When a bench magnifier is parked, this part keeps sun and dust off its lens; in use it stands open behind it. Measure from the lens's centre, y toward the rear and z up from the head's top face. The lens well is 186 mm wide and 117 mm deep. Behind y = 61.5 the head rises by 6 mm, with a notch 16 mm wide from y = 61 to 80.7, open down to z = -7. The hinge axis crosses the notch at y = 70, z = 0. On each side of it, from x = 8.1 to 12.1, sits a rubber socket with a 4.2 mm bore, open at the top. The part has to stay at any angle, stop at 110 degrees and come off unbroken if it is forced. A finger hollow in the head lies at y = -72. Build 20,000 a year.

It must be opaque, light and a little springy, so I mould it in black PC-ABS as a shallow lid with 2 mm walls. It measures 210 by 133.5 mm at the rim, which covers the well all round. Its front edge ends over the finger hollow. At 6 mm high it is flush with the raised rear of the head.

The hinge is part of the moulding: a block 15 mm wide with a 5 mm trunnion on each side, 24 mm over both. The trunnions snap down into the sockets. Their 0.8 mm of interference in the rubber gives the friction, and lets them pop out again when forced.

All the load enters at that block, so the plate thickens toward it and a spine runs 60 mm forward from it. The spine's top, at z = 8, meets the rear of the notch at 110 degrees. Four pockets core the block to 1.5 mm ribs, so that it does not sink as it cools. A solid spine would: at its root, plate and spine together would fill z = 2.2 to 8, which is 5.8 mm against 2 mm in the walls. So two grooves 5.1 mm wide run 60 mm forward under it from the block's front wall, up to 2 mm below its top, with ribs of 1.5 to 1.7 mm between and beside them. They end where plate and spine together are only 2.2 mm thick.

The model, in FreeCAD:

```python
"""Lens cover."""

import FreeCAD as App
import Part
from FreeCAD import Vector
from math import atan2, degrees, radians, sqrt, tan

HUMP_Z = 6
COVER_R = 105
COVER_FRONT = 73
COVER_REAR = 60.5
COVER_CORNER = 20
COVER_T = 2
HINGE_Y, TRUNNION_D, TRUNNION_X = 70, 5, 12
BLOCK_W, BLOCK_L, BLOCK_Z, BLOCK_RIB, SWELL, SWELL_R = 15, 12, -4, 1.5, 1.8, 500
SPINE_Z, SPINE_L = HUMP_Z + 2, 60  # on top of the cover, where it meets the rear of the notch at the stop


def ribs(places, length, width, start, end, draft=0.6):
    """Drafted ribs or pockets, narrowest at start; a place is (x, y)."""
    grow = 2 * abs(end - start) * radians(draft)
    rib = Part.makeLoft(
        [rectangle(length + grow, width + grow, end), rectangle(length, width, start)], True, True
    )
    return [rib.translated(Vector(x, y, 0)) for x, y in places]


def rectangle(length, width, z):
    x, y = length / 2, width / 2
    return Part.makePolygon(
        [Vector(-x, -y, z), Vector(x, -y, z), Vector(x, y, z), Vector(-x, y, z), Vector(-x, -y, z)]
    )


def rounded_rect(width, length, radius, y):
    """Corner arcs of a rounded rectangle centred on (0, y)."""
    dx, dy = width / 2 - radius, length / 2 - radius
    return [
        (Vector(dx, y - dy, 0), radius, -90, 0),
        (Vector(dx, y + dy, 0), radius, 0, 90),
        (Vector(-dx, y + dy, 0), radius, 90, 180),
        (Vector(-dx, y - dy, 0), radius, 180, 270),
    ]


def drafted(arcs, height, taper):
    """Solid that narrows from z = 0 to height.

    Its outline is a counterclockwise list of arcs (centre, radius, start, end),
    joined by straight lines where they do not meet.
    """
    up = Vector(0, 0, 1)
    shrink = abs(height) * tan(radians(taper))
    rims = [
        (
            Part.makeCircle(radius, centre, up, start, end),
            Part.makeCircle(radius - shrink, centre + Vector(0, 0, height), up, start, end),
        )
        for centre, radius, start, end in arcs
    ]
    faces, base_edges, end_edges = [], [], []
    for i, (centre, radius, start, end) in enumerate(arcs):
        base, far = rims[i]
        next_base, next_far = rims[(i + 1) % len(rims)]
        slant = Part.makeLine(base.valueAt(base.FirstParameter), far.valueAt(far.FirstParameter))
        faces.append(slant.revolve(centre, up, end - start))
        base_edges.append(base)
        end_edges.append(far)

        a, b = base.valueAt(base.LastParameter), next_base.valueAt(next_base.FirstParameter)
        c, d = next_far.valueAt(next_far.FirstParameter), far.valueAt(far.LastParameter)
        if a.distanceToPoint(b) > 1e-6:
            faces.append(Part.Face(Part.makePolygon([a, b, c, d, a])))
            base_edges.append(Part.makeLine(a, b))
            end_edges.append(Part.makeLine(d, c))
    faces.append(Part.Face(Part.Wire(base_edges)))
    faces.append(Part.Face(Part.Wire(end_edges)))
    return Part.makeSolid(Part.makeShell(faces))


def side_profile(points, half_width):
    """Prism across the part from (y, z) points."""
    corners = [Vector(-half_width, y, z) for y, z in points]
    return Part.Face(Part.makePolygon(corners + corners[:1])).extrude(Vector(2 * half_width, 0, 0))


def make_lens_cover():
    pocket_w, pocket_l = (BLOCK_W - 3 * BLOCK_RIB) / 2, (BLOCK_L - 3 * BLOCK_RIB) / 2
    root, rear = COVER_REAR - 3, HINGE_Y + BLOCK_L / 2

    cover = cover_body(0, HUMP_Z)
    # all round the top, except along the rear
    top_edges = [
        e for e in cover.Edges if e.BoundBox.ZMin > HUMP_Z - 0.01 and e.BoundBox.YMin < 0
    ]
    cover = cover.makeFillet(1.5, top_edges)
    inside = cover_body(COVER_T, HUMP_Z - COVER_T, 4)

    # the plate thickens toward the hinge
    ball = Part.makeSphere(
        SWELL_R, Vector(0, COVER_REAR, HUMP_Z - COVER_T - SWELL + SWELL_R), Vector(1, 0, 0)
    )
    cover = cover.cut(inside.cut(ball))

    block = drafted(rounded_rect(BLOCK_W, BLOCK_L, 1.5, HINGE_Y), BLOCK_Z, 1)

    # the block runs on over the plate as a spine
    spine_length = rear - root + SPINE_L + 2
    side = side_profile(
        [
            (rear, 0),
            (rear, SPINE_Z),
            (root, SPINE_Z),
            (root - SPINE_L, HUMP_Z),
            (root - SPINE_L, HUMP_Z - 1),
            (root, HUMP_Z - 1),
            (root, 0),
        ],
        BLOCK_W,
    )
    spine = drafted(
        rounded_rect(BLOCK_W, spine_length, 1.5, rear - spine_length / 2), SPINE_Z, 1
    ).common(side)

    # two grooves core the spine from below, and leave its top as thick as the walls
    block_front = HINGE_Y - BLOCK_L / 2
    below_top = side_profile(
        [
            (rear, 0),
            (rear, SPINE_Z - COVER_T),
            (root, SPINE_Z - COVER_T),
            (root - SPINE_L, HUMP_Z - COVER_T),
            (root - SPINE_L, 0),
        ],
        BLOCK_W,
    )
    groove_places = [(x * (pocket_w + BLOCK_RIB) / 2, block_front - SPINE_L / 2) for x in (1, -1)]
    grooves = [
        groove.common(below_top)
        for groove in ribs(groove_places, pocket_w - 0.2, SPINE_L - 0.2, SPINE_Z - COVER_T, 0)
    ]

    trunnion = Part.makeCylinder(
        TRUNNION_D / 2, 2 * TRUNNION_X, Vector(-TRUNNION_X, HINGE_Y, 0), Vector(1, 0, 0)
    )

    pockets = [
        (x * (pocket_w + BLOCK_RIB) / 2, HINGE_Y + y * (pocket_l + BLOCK_RIB) / 2)
        for x in (1, -1)
        for y in (1, -1)
    ]
    return (
        cover.multiFuse([block, spine, trunnion])
        .cut(ribs(pockets, pocket_w - 0.2, pocket_l - 0.2, SPINE_Z - COVER_T, BLOCK_Z) + grooves)
        .removeSplitter()
    )


def cover_body(inset, height, longer=0, taper=3):
    """Round plate with a straight front and rear, all its sides drafted."""
    r, corner = COVER_R - inset, COVER_CORNER - inset
    corner_y = inset - COVER_FRONT + corner
    corner_x = sqrt((r - corner)**2 - corner_y**2)
    meet = degrees(atan2(corner_y, corner_x))
    body = drafted(
        [
            (Vector(corner_x, corner_y, 0), corner, -90, meet),
            (Vector(0, 0, 0), r, meet, 180 - meet),
            (Vector(-corner_x, corner_y, 0), corner, 180 - meet, 270),
        ],
        height,
        taper,
    )
    rear, lean = COVER_REAR + longer, 10 * tan(radians(taper))
    behind = side_profile(
        [(rear + lean, -10), (2 * COVER_R, -10), (2 * COVER_R, 10), (rear - lean, 10)], COVER_R
    )
    return body.cut(behind).Solids[0]


result = make_lens_cover()
Part.show(result)
```
